- Carries a bench tool grinder's cross slide and wheel-head post, and houses its switchgear. 300 a year.
- Datum on the bench: x away from the operator, y to his left, z up. Sole within 480 x 440 mm.
- Saddle: slides 155 mm along x on flat ways at z = 101, x = -160 to 52, and on a 60 degree dovetail, 18 high and 108 wide on top, centred at y = -16.
- Feed nut: 50 wide, foot at z = 92, x = -152 to -112.
- Post: 80 diameter at x = 187, y = 197, held from z = 100 to 195. The wheel pushes it with 60 N, 309 mm higher.
- The table sweeps everything forward of x = 72 above z = 142.
- Switchgear comes on two covers: 238 x 72 in the left side, 74 x 64 in front.
- Cables: the motor's conduit enters by an M20 gland in the left side at x = 205, z = 25, and the mains cord by an M16 gland in the rear at y = 165, z = 23.
- Lamp: its bracket hangs on two M5 screws in the right side, at x = 177 and 225, z = 65.
- The post's swing is ended by a vane, which turns on an M5 screw in the middle of the seat's floor, and a 6 mm pin 13 mm from that screw. An M8 screw at z = 135 keeps the post from lifting out.
- A crane lifts the whole machine, 160 kg, by the base.
- Abrasive dust; oil from the ways.

The slide and the post must keep their places to each other, so one casting carries both. At 300 a year a sand pattern suits it. GJL-300 can be scraped for the ways, and it is stress-relieved before milling.

The base is open below, with 16 mm walls, an 18 mm deck and two ribs each way; one rib is interrupted to make room for the switchgear. That row of cells gets a 10 mm floor and an inner wall, because an open underside would let grinding dust reach live terminals.

The post's seat is 95 mm deep. The wheel's push bears on its foot with only 60 × 309 / 95 = 195 N. An 18 mm cross bore takes the cotter that clamps the post.

The nut sits in a milled channel 50 mm wide, whose walls locate it. Four 6.6 mm holes drain way oil from there.

Three M10 threads take lifting eyes. With the low pads round the side ones, the sole measures 419 x 393 mm.

The model, in CadQuery:

```python
"""Base."""

from math import cos, radians, sin, tan
import cadquery as cq

X, Y, Z = cq.Vector(1, 0, 0), cq.Vector(0, 1, 0), cq.Vector(0, 0, 1)
DRAFT, STOCK, CAST_FILLET = 1.5, 3, 4  # of the castings; stock is what is machined off
LEAD_IN = 0.8
EDGE_BREAK = 0.5
PITCH = {3: 0.5, 4: 0.7, 5: 0.8, 6: 1, 8: 1.25, 10: 1.5, 12: 1.75, 16: 2}
BASE_X, BASE_Y, BASE_H, BASE_EDGE = (-164, 255), (-130, 258), 84, 6
FRONT_LEAN, FRONT_EDGE = 2.5, 2.5  # the front is one flat face, from the sole to the ways
BASE_WALL, BASE_DECK, BASE_RIB, BASE_CELLS = 16, 18, 14, 3
RELIEF_X, RELIEF_H, RELIEF_SLOPE = (-40, 132), 27, 9
WAY_X, WAY_Y, WAY_Z = (-160, 52), (-100, 58), 101
DOVETAIL_W, DOVETAIL_H, DOVETAIL_ANGLE, DOVETAIL_LAND = 110, 18, 60, 1.5
CHANNEL_W, CHANNEL_Z = 50, 92
DRAIN_X, DRAIN_D, SUMP = (-88, -52, 8, 36), 6.6, (22, 7)  # way oil leaves the channel here
COLUMN_X, COLUMN_Y = 187, 197
SEAT_X, SEAT_Y, SEAT_TOP, SEAT_FLOOR, SEAT_HOLLOW = (127, 244), (142, 251), 195, 100, 76
SEAT_LOCK_Z, SEAT_HOLE_AT, SEAT_HOLE = 165, (238, 152), (3, 6)
COTTER_D = 18
COTTER_OFFSET = 45
COTTER_FLOOR = -32
POST_GROOVE_Z = 135
SPOT_D, SPOT_DEPTH = 32, 3.5
EYE_X, EYE_Y, EYE_Z, EYE_BOSS_D, EYE_BOSS_H = -132, 70, 25, 32, 2
PAD_X, PAD_Y = BASE_X[1] - SPOT_DEPTH, BASE_Y  # the spot faces in the rear wall, and the pads on the side walls
EYES = [(cq.Vector(EYE_X, PAD_Y[0], EYE_Z), -Y), (cq.Vector(EYE_X, PAD_Y[1], EYE_Z), Y), (cq.Vector(PAD_X, EYE_Y, EYE_Z), X)]  # round the centre of mass
EYE_SEAT, EYE_TAP, FOOT_INSET, FOOT_TAP = 26, 20, 11, 15
SWITCH_AT, PANEL_TAP = cq.Vector(BASE_X[0] + 4.5, 186, 41), 9
SWITCH_PANEL = (74, 64)
SWITCH_WINDOW = (68, 45)
SWITCH_PANEL_HOLES = (62, 54)
CONDUIT_GLAND_AT, CORD_GLAND_AT = cq.Vector(205, PAD_Y[1] - SPOT_DEPTH, 25), cq.Vector(PAD_X, 165, 23)  # low, so that their cables pass under the rib
CONDUIT_THREAD = 20
CORD_THREAD = 16
BAY_FLOOR = (2, 12)
HATCH_AT, HATCH_SIZE, HATCH_WINDOW = cq.Vector(13, BASE_Y[1] - SPOT_DEPTH, 39), (238, 72), (214, 50)
HATCH_HOLES = [(x, y) for x in (-113, -38, 38, 113) for y in (-31, 31)]
EARTH_LEDGE, EARTH_PITCH = (20, 7), 12  # the ledge at the window's rear end: width and depth
BAY_CLIP_Z = 41
BAY_CLIP_TAP = 9
CELL_DRAFT = 2
LOOM_CLIP_X, CORD_CLIP_X = (86, -60), 30  # on the bay's inner wall, facing the hatch
CROSS_Y = -16
DOWEL_HOLE = (5.985, 12)
CROSS_NUT_X = (-152, -112)
CROSS_NUT_SCREW = 18
HEAD_ANGLE = 14
POST_D = 80
VANE_PIN_R = 13
SHOULDER_THREAD = (5, 9.5)
LAMP_AT = cq.Vector(201, -166, 90)
LAMP_BRACKET_SCREWS = (-24, 24)
LAMP_BRACKET_Z = 65


def mid(span):
    return (span[0] + span[1]) / 2


def length(span):
    return span[1] - span[0]


def about(size, centre=0):
    return centre - size / 2, centre + size / 2


def grown(span, by):
    return span[0] - by, span[1] + by


def polar(radius, angle):
    return radius * cos(radians(angle)), radius * sin(radians(angle))


def corners(width, height):
    return [(x, y) for x in about(width) for y in about(height)]


def block(x, y, z):
    return cq.Workplane(origin=(mid(x), mid(y), mid(z))).box(length(x), length(y), length(z))


def drill(body, d, places, way, depth):
    return body.cut(cq.Compound.makeCompound([cq.Solid.makeCylinder(d / 2, depth, cq.Vector(at), way) for at in places]))


def tap(body, d, places, way, depth):
    """Blind threads, with two pitches of core hole under them."""
    body = drill(body, d, places, way, depth)
    return drill(body, round(d - PITCH[d], 1), places, way, depth + 2 * PITCH[d])


def lead_in(body, d, at, way, width=LEAD_IN):
    """The chamfer at a bore's mouth."""
    return body.cut(cq.Solid.makeCone(d / 2 + width, d / 2 - width, 2 * width, cq.Vector(at), way))


def outline(points):
    """A face through the corners; a third number rounds that corner."""
    corner_points = [point[:2] for point in points]
    sketch = cq.Sketch().polygon(corner_points + corner_points[:1])
    for u, v, radius in (point for point in points if any(point[2:])):
        sketch = sketch.vertices(cq.selectors.NearestToPointSelector((u, v, 0))).fillet(radius).reset()
    return sketch


def prism(points, span):
    """A section of (y, z), run along X."""
    return cq.Workplane("YZ", origin=(span[0], 0, 0)).placeSketch(outline(points)).extrude(length(span))


def turned(points, at, way=Z):
    """A profile of (radius, height), revolved about way."""
    plane = cq.Plane(cq.Vector(at), X, X.cross(way))
    return cq.Workplane(plane).placeSketch(outline(points)).revolve(360, (0, 0, 0), (0, 1, 0))


def rounded(size, radius):
    sketch = cq.Sketch().rect(*size)
    return sketch.vertices().fillet(radius).reset() if radius else sketch


def drafted(x, y, z, corner, draft=DRAFT):
    """A cast block that has its size at z[0] and narrows toward z[1]."""
    return (
        cq.Workplane(origin=(mid(x), mid(y), z[0]))
        .placeSketch(rounded((length(x), length(y)), corner))
        .extrude(length(z), taper=draft)
    )


def stub(d, at, way, height, root):
    """A cast boss that is d across at its tip, with a fillet round its foot; its root goes on into the casting."""
    slope = tan(radians(2))
    foot = d / 2 + height * slope
    return turned([(0, height), (d / 2, height), (foot, 0, STOCK), (foot + STOCK, 0), (foot + STOCK + root * slope, -root), (0, -root)], at, way)


def level_edges(body, x, y, height):
    """The edges that lie flat at that height, within x and y."""
    return body.edges(cq.selectors.BoxSelector((x[0], y[0], height - 0.01), (x[1], y[1], height + 0.01)))


def flank(height):
    """Half the dovetail's width, at a height above the flat ways."""
    return DOVETAIL_W / 2 - (DOVETAIL_H - height) / tan(radians(DOVETAIL_ANGLE))


RIB_Z = RELIEF_H + 3
WALL_LEAN, WALL_WAY = tan(radians(DRAFT)), cq.Vector(0, *polar(1, 180 - DRAFT))  # of the side that carries the lamp
LAMP_SCREWS = [cq.Vector(LAMP_AT.x + x, BASE_Y[0] + LAMP_BRACKET_Z * WALL_LEAN, LAMP_BRACKET_Z) for x in LAMP_BRACKET_SCREWS]


def plinth(x, y, top, draft):
    """A raised block on the deck, with a fillet round its foot."""
    spread = (top - BASE_H) * tan(radians(draft))
    skirt = spread + CAST_FILLET + BASE_EDGE * tan(radians(draft))
    raised = drafted(grown(x, spread), grown(y, spread), (BASE_H, top), 3 + spread, draft)
    raised = raised.union(drafted(grown(x, skirt), grown(y, skirt), (BASE_H - BASE_EDGE, BASE_H), 3 + skirt, draft))
    return level_edges(raised, grown(x, spread + 0.1), grown(y, spread + 0.1), BASE_H).fillet(CAST_FILLET)


HATCH_X = about(HATCH_WINDOW[0], HATCH_AT.x)
BAY_MOUTH_X = (HATCH_X[0], HATCH_X[1] - EARTH_LEDGE[0])
EARTH_AT = [cq.Vector(HATCH_X[1] - 8, HATCH_AT.y - EARTH_LEDGE[1], HATCH_AT.z + EARTH_PITCH * (k - 1.5)) for k in range(4)]
CELL = [(length(side) - 2 * BASE_WALL - 2 - (BASE_CELLS - 1) * BASE_RIB) / BASE_CELLS for side in (BASE_X, BASE_Y)]
BAY_WALL, BAY_WALL_WAY = about(BASE_RIB, mid(BASE_Y) + (CELL[1] + BASE_RIB) / 2), cq.Vector(0, *polar(1, -CELL_DRAFT))
BAY_SCREWS = [cq.Vector(x, BAY_WALL[1] + (BAY_CLIP_Z - RIB_Z) * tan(radians(CELL_DRAFT)), BAY_CLIP_Z) for x in (*LOOM_CLIP_X, CORD_CLIP_X)]
COTTER_AT = cq.Vector(COLUMN_X - COTTER_OFFSET, COLUMN_Y, SEAT_LOCK_Z)
VANE_AT, VANE_TAP = cq.Vector(COLUMN_X, COLUMN_Y, SEAT_FLOOR), SHOULDER_THREAD[1] + 1
VANE_PIN_AT = VANE_AT + cq.Vector(*polar(VANE_PIN_R, HEAD_ANGLE))


def base_hollow():
    """The base is open below, with two ribs each way; a floor and a wall shut its left row of cells"""
    room, deck = (grown(BASE_X, -BASE_WALL), grown(BASE_Y, -BASE_WALL)), BASE_H - BASE_DECK
    wall, (under, floor) = BAY_WALL, BAY_FLOOR
    hollow = drafted(*room, (-STOCK, RIB_Z), 10).cut(
        prism([(wall[0], RIB_Z), (wall[0] + 1, under, 2 * CAST_FILLET), (BASE_Y[1], under), (BASE_Y[1], floor), (wall[1], floor, CAST_FILLET), (wall[1], RIB_Z)], BASE_X)
    )
    # the fillets start at the wall's front end and follow the tangent edges all round
    wall_end = cq.selectors.BoxSelector((room[0][0] - 2, wall[0] - 1, under - 1), (room[0][0] + 3, wall[1] + CAST_FILLET, RIB_Z - 1))
    hollow = hollow.edges(wall_end).fillet(STOCK)
    columns, rows = [
        [about(cell, mid(side) + (k - (BASE_CELLS - 1) / 2) * (cell + BASE_RIB)) for k in range(BASE_CELLS)]
        for cell, side in zip(CELL, (BASE_X, BASE_Y))
    ]
    cells = [(x, y) for x in columns for y in rows[:2]]
    cells += [((columns[0][0], columns[1][1]), rows[2]), (columns[2], rows[2])]  # the bay has one rib only
    for x, y in cells:
        hollow = hollow.union(drafted(x, y, (RIB_Z, deck), 10, CELL_DRAFT))
    hollow = hollow.faces(">Z").edges().fillet(1.5 * CAST_FILLET)
    hollow = hollow.union(
        turned([(0, deck), (SEAT_HOLLOW / 2, deck), (SEAT_HOLLOW / 2 - 2, SEAT_FLOOR - BASE_WALL, 8), (0, SEAT_FLOOR - BASE_WALL)], (COLUMN_X, COLUMN_Y, 0))
    )
    hollow = hollow.union(
        cq.Workplane("XZ", origin=(mid(BAY_MOUTH_X), BASE_Y[1], HATCH_AT.z))
        .placeSketch(rounded((length(BAY_MOUTH_X), HATCH_WINDOW[1]), 6))
        .extrude(BASE_WALL + 10)
    )
    return hollow.cut(stub(20, (EYE_X, room[1][1] - 1.5, EYE_Z), -Y, 10, 2))  # keeps the left eye's hole blind


def eye_boss(side):
    """A low pad round a lifting eye; it runs down to the sole, so that the pattern draws."""
    face = cq.Plane(
        (EYE_X, grown(BASE_Y, EYE_BOSS_H)[side > 0], EYE_Z), (1, 0, 0), (0, side * cos(radians(DRAFT)), sin(radians(DRAFT)))
    )
    depth = 2 * EYE_BOSS_H
    pad = (
        cq.Workplane(face)
        .workplane(offset=-depth)
        .center(0, side * EYE_BOSS_D / 2)
        .slot2D(2 * EYE_BOSS_D + 2 * depth, EYE_BOSS_D + 2 * depth, 90)
        .extrude(depth, taper=45)
    )
    pad = pad.faces(">Y" if side > 0 else "<Y").edges().fillet(STOCK)
    pad = pad.cut(block(about(100, EYE_X), grown(BASE_Y, 10), (-50, 0)))
    return pad.faces("<Z").edges("not <Y" if side > 0 else "not >Y").chamfer(EDGE_BREAK)


def base_arch():
    """The relief in the right wall, as (x, z)."""
    toe = grown(RELIEF_X, STOCK * RELIEF_SLOPE / RELIEF_H)
    return [(toe[0], -STOCK), (RELIEF_X[0] + RELIEF_SLOPE, RELIEF_H, 3), (RELIEF_X[1] - RELIEF_SLOPE, RELIEF_H, 3), (toe[1], -STOCK)]


def on_front_edge(edge):
    at = edge.Center()
    return 0 < at.z < WAY_Z and abs(at.y - CROSS_Y) > CHANNEL_W


def base_casting():
    spread = STOCK * tan(radians(DRAFT))
    way = (BASE_X[0] - BASE_WALL, WAY_X[1])
    front = cq.Plane((BASE_X[0], 0, 0), (0, 1, 0), (cos(radians(FRONT_LEAN)), 0, -sin(radians(FRONT_LEAN))))
    sole = (way[0], BASE_X[1] + spread), grown(BASE_Y, spread)
    raised = (
        plinth(SEAT_X, SEAT_Y, SEAT_TOP + STOCK, 1)
        .union(plinth(way, WAY_Y, WAY_Z + STOCK, DRAFT))
        .union(drafted(way, about(DOVETAIL_W + 2 * STOCK, CROSS_Y), (WAY_Z + STOCK, WAY_Z + DOVETAIL_H + STOCK), 3))
        .intersect(drafted(*sole, (-STOCK, SEAT_TOP + STOCK), 0))
    )
    casting = drafted(*sole, (-STOCK, BASE_H), 0).edges("not <Z").fillet(BASE_EDGE).union(raised)
    casting = casting.cut(cq.Workplane(front).rect(1000, 1000).extrude(-100))
    casting = casting.faces("<X").edges().filter(on_front_edge).fillet(FRONT_EDGE)
    casting = casting.cut(base_hollow())
    for x in DRAIN_X:
        casting = casting.cut(turned([(0, STOCK), (SUMP[0] / 2, STOCK), (SUMP[0] / 2 - 1, -SUMP[1], STOCK), (0, -SUMP[1])], (x, CROSS_Y, CHANNEL_Z)))
    return casting.cut(
        cq.Workplane("XZ", origin=(0, BASE_Y[0], 0)).placeSketch(outline(base_arch())).extrude(BASE_WALL + 2, both=True)
    )


def way_cut(side):
    """What is planed away beside the dovetail, as (y, z); a land breaks its top edge."""
    land, top = DOVETAIL_H - DOVETAIL_LAND, DOVETAIL_H + 2 * STOCK
    return [(CROSS_Y + side * u, WAY_Z + v) for u, v in ((flank(0), 0), (flank(land), land), (flank(land), top), (DOVETAIL_W, top), (DOVETAIL_W, 0))]


def base_foot_places():
    return [(x, y, 0) for x in grown(BASE_X, -FOOT_INSET) for y in grown(BASE_Y, -FOOT_INSET)]


def on_base_outline(edge):
    return any(abs(at - mid(span)) > (length(span) - BASE_EDGE) / 2 for at, span in zip(edge.Center().toTuple(), (BASE_X, BASE_Y)))


over = SEAT_TOP + 2 * STOCK
base = base_casting().intersect(block(grown(BASE_X, 1), grown(BASE_Y, 1), (0, SEAT_TOP)))
base = base.faces(">Z").edges().chamfer(EDGE_BREAK)
base = base.faces("<Z").edges().filter(on_base_outline).chamfer(EDGE_BREAK)
for side in (-1, 1):
    base = base.union(eye_boss(side))
base = tap(base, 10, base_foot_places(), Z, FOOT_TAP)  # for levelling screws or bench bolts
# the cross ways and the nut's channel
base = base.cut(block(grown(WAY_X, 10), WAY_Y, (WAY_Z + DOVETAIL_H, over)))
for side in (-1, 1):
    base = base.cut(prism(way_cut(side), grown(WAY_X, 10)))
base = base.cut(block(grown(WAY_X, 10), about(CHANNEL_W, CROSS_Y), (CHANNEL_Z, over)))
base = level_edges(base, grown(WAY_X, 10), WAY_Y, WAY_Z + DOVETAIL_H).chamfer(EDGE_BREAK)
for side, y in zip((-1, 1), WAY_Y):  # the chamfers along the flat ways
    base = base.cut(prism([(y - side * EDGE_BREAK, WAY_Z), (y + side * EDGE_BREAK, WAY_Z), (y + side * EDGE_BREAK, WAY_Z - 2 * EDGE_BREAK)], WAY_X))
base = tap(base, 6, [(mid(CROSS_NUT_X), y, CHANNEL_Z) for y in about(2 * CROSS_NUT_SCREW, CROSS_Y)], -Z, 15)
base = drill(base, DRAIN_D, [(x, CROSS_Y, CHANNEL_Z) for x in DRAIN_X], -Z, CHANNEL_Z - BASE_H + BASE_DECK)
# the post's seat
base = drill(base, POST_D, [(COLUMN_X, COLUMN_Y, SEAT_TOP)], -Z, SEAT_TOP - SEAT_FLOOR)
base = lead_in(base, POST_D, (COLUMN_X, COLUMN_Y, SEAT_TOP), -Z)
base = drill(base, SEAT_HOLE[0], [(*SEAT_HOLE_AT, SEAT_TOP)], -Z, SEAT_HOLE[1])
# the stop vane's pivot and pin, the cotters' bore and the keeper's thread
base = tap(base, SHOULDER_THREAD[0], [VANE_AT], -Z, VANE_TAP)
base = drill(base, DOWEL_HOLE[0], [VANE_PIN_AT], -Z, DOWEL_HOLE[1])
base = drill(base, COTTER_D, [COTTER_AT + Y * COTTER_FLOOR], Y, length(SEAT_Y))
base = drill(base, 8, [(COLUMN_X, COLUMN_Y, POST_GROOVE_Z)], Y, POST_D)
# seats of the eyes and the glands, and the lamp bracket's screws
for at, way in EYES:
    base = drill(base, EYE_SEAT, [at], way, SPOT_DEPTH)
    base = tap(base, 10, [at], -way, EYE_TAP)
for d, at, way in ((CONDUIT_THREAD, CONDUIT_GLAND_AT, Y), (CORD_THREAD, CORD_GLAND_AT, X)):
    base = drill(base, SPOT_D, [at], way, SPOT_DEPTH)
    base = drill(base, d, [at], -way, BASE_WALL + 2)
base = tap(base, 5, LAMP_SCREWS, -WALL_WAY, 11)
# the switch's seat and window
face = cq.Plane(SWITCH_AT, -Y, -X)
base = base.cut(cq.Workplane(face).placeSketch(rounded((SWITCH_PANEL[0] + 2, SWITCH_PANEL[1] + 2), 6)).extrude(5))
base = base.cut(cq.Workplane(face).placeSketch(rounded(SWITCH_WINDOW, 5)).extrude(-BASE_WALL - 6))
base = tap(base, 4, [SWITCH_AT + cq.Vector(0, y, z) for y, z in corners(*SWITCH_PANEL_HOLES)], X, PANEL_TAP)
# the hatch's seat, and the ledge of the earth screws
face = cq.Plane(HATCH_AT, -X, Y)
base = base.cut(cq.Workplane(face).placeSketch(rounded((HATCH_SIZE[0] + 2, HATCH_SIZE[1] + 2), 6)).extrude(5))
face = cq.Plane((BAY_MOUTH_X[1], HATCH_AT.y, HATCH_AT.z), -X, Y)
base = base.cut(cq.Workplane(face).placeSketch(rounded((2 * EARTH_LEDGE[0], HATCH_WINDOW[1] - 1), 5)).extrude(-EARTH_LEDGE[1]))
base = tap(base, 4, [HATCH_AT + cq.Vector(x, 0, z) for x, z in HATCH_HOLES], -Y, PANEL_TAP)
base = tap(base, 5, EARTH_AT, -Y, 11)
base = tap(base, 4, BAY_SCREWS, -BAY_WALL_WAY, BAY_CLIP_TAP)  # for the clips of the loom and the cord

result = base
```
